Please design the piece that ties each leg of a 360 kg probe station to its wooden shipping skid. The datum is the line where the leg's outer face, 90 mm wide, meets the plane of the skid's deck.

The leg's solid foot plate has two M8 threads in that face, 33 mm up and 22 mm apart. A 10 mm coach screw with a 34 mm washer goes into the deck 50 mm out from the face, on the leg's centreline. The pilot hole is drilled by hand. The deck runs on for 186 mm.

At 0.5 g on a truck one leg pulls up with about 300 N and pushes sideways with 440 N. It may get wet in transit. Four per station, 160 a year.

An angle does this in one piece: one leg against the foot plate, one flat on the deck. It is S235, 6 mm thick and 95 mm wide, laser-cut, bent once with a 6 mm inner radius, and powder-coated against damp.

The 300 N uplift acts 50 mm from the coach screw, so the foot sees 15 N m. Across the hole 82 mm of width remains, and 15,000 / (82 x 6² / 6) gives about 30 MPa.

The foot is 108 mm long, so it bears on the wood well beyond the screw. The coach screw's hole is 13 mm, which forgives 1.5 mm of error in the hand-drilled pilot, and the washer covers it. The upright is 88 mm high, with 9 mm holes for the M8 screws. It also has two spare 9 mm holes at 70 mm, 50 mm apart.

CAD program (CadQuery, mm):

```python
"""Floor bracket."""

import cadquery as cq

CLEAR = {2.5: 2.9, 3: 3.4, 4: 4.5, 5: 5.5, 6: 6.6, 8: 9, 10: 11}  # clearance holes
ANCHOR_W, ANCHOR_H, ANCHOR_L, ANCHOR_T, COACH_Y = 95, 88, 108, 6, 50
ANCHOR_SCREWS, ANCHOR_SPARES = [(-11, 33), (11, 33)], [(-25, 70), (25, 70)]

# folded sheet; the inner bend radius is one thickness
bracket = (
    cq.Workplane("YZ")
    .moveTo(0, ANCHOR_H)
    .lineTo(0, 2 * ANCHOR_T)
    .tangentArcPoint((-2 * ANCHOR_T, 0), relative=False)
    .lineTo(-ANCHOR_L, 0)
    .lineTo(-ANCHOR_L, ANCHOR_T)
    .lineTo(-2 * ANCHOR_T, ANCHOR_T)
    .tangentArcPoint((-ANCHOR_T, 2 * ANCHOR_T), relative=False)
    .lineTo(-ANCHOR_T, ANCHOR_H)
    .close()
    .extrude(ANCHOR_W / 2, both=True)
)

wall_holes = (
    cq.Workplane("XZ")
    .pushPoints(ANCHOR_SCREWS + ANCHOR_SPARES)
    .circle(CLEAR[8] / 2)
    .extrude(ANCHOR_T)
)
coach_hole = cq.Workplane("XY").center(0, -COACH_Y).circle(13 / 2).extrude(ANCHOR_T)

result = bracket.cut(wall_holes).cut(coach_hole)
```
